- The hand knob of a push-pull master switch on a drone's nacelle. Pushing it in cuts that rotor's drive; pulling it out arms it.
- Datum: the end of the switch's 5 mm plunger, pushed in. The knob stands outward from here.
- Plunger: ends in an M4 stud 5 long.
- Behind the datum: the switch's bush, 11 across, ends 4 back; its nut, 16 across, has its face 11.5 back.
- Travel: 8 outward.
- Overhead: the rotor's propeller, 457 across, turns about 115 above the knob's axis and reaches 175 outward from the datum. Tilted 20° this way, its tips come down to about 40 above the axis; tilted 20° on both axes of its gimbal, to about 10, off to one side.
- The radio's kill command stops all four rotors.
- Hand force: about 30 N either way, gloves on, sometimes in a hurry.
- Outdoors, rain and handling.
- Forty a year.

Cutting the drive is the move that may be hurried, once the radio has stopped the rotors, so the knob needs a broad face for a palm or thumb. Arming needs an edge to pull on. A mushroom gives both: 23 across at the face, on a neck of 8.

No shape of knob makes it safe to reach for while the propeller turns: the hand goes about 150 in under the blades, and a tilted rotor's tips can pass only 10 above the knob's axis. Two of the four knobs face the other wing's rotor, so the arm may pass under that one too. Stop the rotors by radio first, and push the knob once all four propellers stand still. Keep the kill command on while a knob is pulled out, since its rotor then gets power with the hand under the blades. A label must say so where it is read before the hand goes in. Capitals 6 high read from about 1.2 m, at the usual 1 in 200, but the knob's 19 mm dish would take only four of them to a line. So the nacelle's designer is asked for a weatherproof self-adhesive label, 80 wide and 40 high, on the wall beside the knob. Its near edge is 15 from the knob's axis, toward the wing, and its top edge 16 below the axis, which clears the knob's rim at 11.5. It reads "RADIO KILL ON, ALL 4 PROPELLERS STILL: THEN PUSH OR PULL". The nacelle's model doesn't have this label yet; it must be in place before the drone is used.

The neck runs straight for 9, then flares with a 6 mm radius to the rim. With the 11.5 down to the nut, gloved fingertips find room behind it. The rim is 3 thick and fully rounded. A shallow dish, 19 across and 1.5 deep, keeps a thumb from slipping off.

A hole for M4, 7 deep, takes the whole 5 mm stud. It leaves 2 of wall in the neck: 30 N on 38 mm² is under 1 MPa.

Brass C360 turns cleanly from bar and takes chrome plating, which stands rain and handling. Forty a year suits a lathe.

The model, in OpenSCAD:

```openscad
// Knob. The master switch's mushroom knob, tapped M4.

$fn = 96;
eps = 0.01;

KNOB_D = 23;
KNOB_LONG = 18;
KNOB_NECK = 8;
KNOB_RIM = 3;
KNOB_FLARE = 6;
KNOB_THREAD = 7;
KNOB_DISH_D = 19;
KNOB_DISH = 1.5;

neck = KNOB_NECK / 2;
rim = KNOB_D / 2;
flare = KNOB_LONG - KNOB_RIM - KNOB_FLARE;
dish_r = (pow(KNOB_DISH_D / 2, 2) + pow(KNOB_DISH, 2)) / (2 * KNOB_DISH);
dish_angle = asin(KNOB_DISH_D / 2 / dish_r);

// The points of an arc after its start, from one angle to another.
function arc(centre, r, start, end, steps = 24) =
    [for (i = [1:steps])
        let (a = start + (end - start) * i / steps)
        centre + r * [cos(a), sin(a)]];

module profile() {
    polygon(concat(
        [[0, 0], [neck, 0], [neck, flare]],
        arc([neck + KNOB_FLARE, flare], KNOB_FLARE, 180, 90),
        arc([rim - KNOB_RIM / 2, KNOB_LONG - KNOB_RIM / 2], KNOB_RIM / 2, -90, 90, 48),
        [[KNOB_DISH_D / 2, KNOB_LONG]],
        arc([0, KNOB_LONG - KNOB_DISH + dish_r], dish_r, dish_angle - 90, -90)
    ));
}

difference() {
    rotate_extrude() profile();
    translate([0, 0, -eps]) cylinder(d = 4, h = KNOB_THREAD + eps);
    translate([0, 0, KNOB_THREAD - eps]) cylinder(d = 3.3, h = 3 + eps);
}
```
